- Stacks of this sheet form the six toothed cores of a stepper motor's rotor, each 22.5 mm long. One special end sheet closes each stack.
- The motor steps 1.2°, with six current states to a tooth pitch.
- Shaft: 31.96 mm, with one lengthwise groove 6 mm wide whose floor lies 13.5 mm from the axis.
- Stator bore: 80 mm. When hot, the rotor may stand up to 0.11 mm off centre.
- Ring magnets, 72 mm outside and 32.2 mm inside, lie between cores. The cores on either side of a magnet must be offset by half a tooth pitch.
- 35 N m over all six cores, which are bonded to the shaft; up to 1,000 rpm.
- 792,000 a year.

A pitch of six 1.2° steps is 7.2°, so the sheet has 50 teeth. The diameter of 79.7 leaves a gap of 0.15 mm, more than the 0.11 mm by which the rotor can wander. Each tooth is 2 mm wide at its tip, 0.4 of the pitch.

Nearly 800,000 a year call for a progressive die, in 0.5 mm electrical steel. To need only one, I place the tongue in the bore a quarter pitch off a tooth. Turn a stack over, and its teeth move by 3.6°, the half pitch that the next core needs.

The tongue is 5.96 wide and clears the groove's floor by 0.2. Without any help from the bond it would bear about 11 MPa: 35 N m over 270 sheets is 0.13 N m each.

Four half-sheared pegs of 2 mm, 0.3 high and 0.02 over size, lock each sheet into the next as the die stacks them.

The part in FreeCAD (millimetres):

```python
"""Rotor sheet."""

import math
import FreeCAD as App
import Part
from FreeCAD import Vector

SHEET = 0.5
INTERLOCK_D = 2
INTERLOCK_H = 0.3
INTERLOCK_GRIP = 0.02
ROTOR_INTERLOCK_R = 27
TOOTH_W, GAP_FLANK, GAP_R = 2, 15, 1.2
ROTOR_D, ROTOR_TEETH = 79.7, 50  # air gap 0.15; 50 teeth and six current states give 1.2 degrees
ROTOR_BORE = 32
TONGUE_W = 5.96
TONGUE_R = 13.7
INTERLOCK_ANGLE = 45


def polar(r, angle):
    return r * math.cos(math.radians(angle)), r * math.sin(math.radians(angle))


def lean(depth, draft):
    return depth * math.tan(math.radians(draft))


def tooth_gap(r, pitch):
    """A round-bottomed gap between two teeth on the radius r, along +x."""
    half, over = (r * math.radians(pitch) - TOOTH_W) / 2, 1
    mouth = half + lean(over, GAP_FLANK)
    tip = r - half / lean(1, GAP_FLANK)  # where the flanks would meet
    centre = tip + GAP_R / math.sin(math.radians(GAP_FLANK))
    x, y = polar(GAP_R, 90 + GAP_FLANK)
    low, high = Vector(centre + x, -y, 0), Vector(centre + x, y, 0)
    mouth_low, mouth_high = Vector(r + over, -mouth, 0), Vector(r + over, mouth, 0)
    wire = Part.Wire([
        Part.LineSegment(mouth_low, low).toShape(),
        Part.Arc(low, Vector(centre - GAP_R, 0, 0), high).toShape(),
        Part.LineSegment(high, mouth_high).toShape(),
        Part.LineSegment(mouth_high, mouth_low).toShape(),
    ])
    return Part.Face(wire).extrude(Vector(0, 0, SHEET))


def interlocks(sheet, places):
    """A pit in the sheet's underside and a peg above it, at each place."""
    pits = [Part.makeCylinder(INTERLOCK_D / 2, INTERLOCK_H, Vector(x, y, 0)) for x, y in places]
    pegs = [Part.makeCylinder((INTERLOCK_D + INTERLOCK_GRIP) / 2, INTERLOCK_H, Vector(x, y, SHEET)) for x, y in places]
    return sheet.cut(pits).multiFuse(pegs)


ROTOR_STEP = 360 / ROTOR_TEETH
ROTOR_INTERLOCKS = [polar(ROTOR_INTERLOCK_R, INTERLOCK_ANGLE + 90 * k) for k in range(4)]


def rotor_gaps():
    """The teeth stand a quarter pitch off the tongue, so a sheet that is turned over is offset by half a pitch."""
    gap = tooth_gap(ROTOR_D / 2, ROTOR_STEP)
    return [gap.rotated(Vector(0, 0, 0), Vector(0, 0, 1), 90 + (k + 0.25) * ROTOR_STEP) for k in range(ROTOR_TEETH)]


def rotor_hole():
    tongue = Part.makeBox(TONGUE_W, TONGUE_W, SHEET, Vector(-TONGUE_W / 2, TONGUE_R, 0))
    tongue = tongue.makeFillet(0.4, [e for e in tongue.Edges if e.BoundBox.ZLength > SHEET / 2])
    return Part.makeCylinder(ROTOR_BORE / 2, SHEET).cut(tongue)


sheet = Part.makeCylinder(ROTOR_D / 2, SHEET).cut([rotor_hole(), *rotor_gaps()])
sheet = interlocks(sheet, ROTOR_INTERLOCKS)

result = sheet.removeSplitter()
Part.show(result)
```
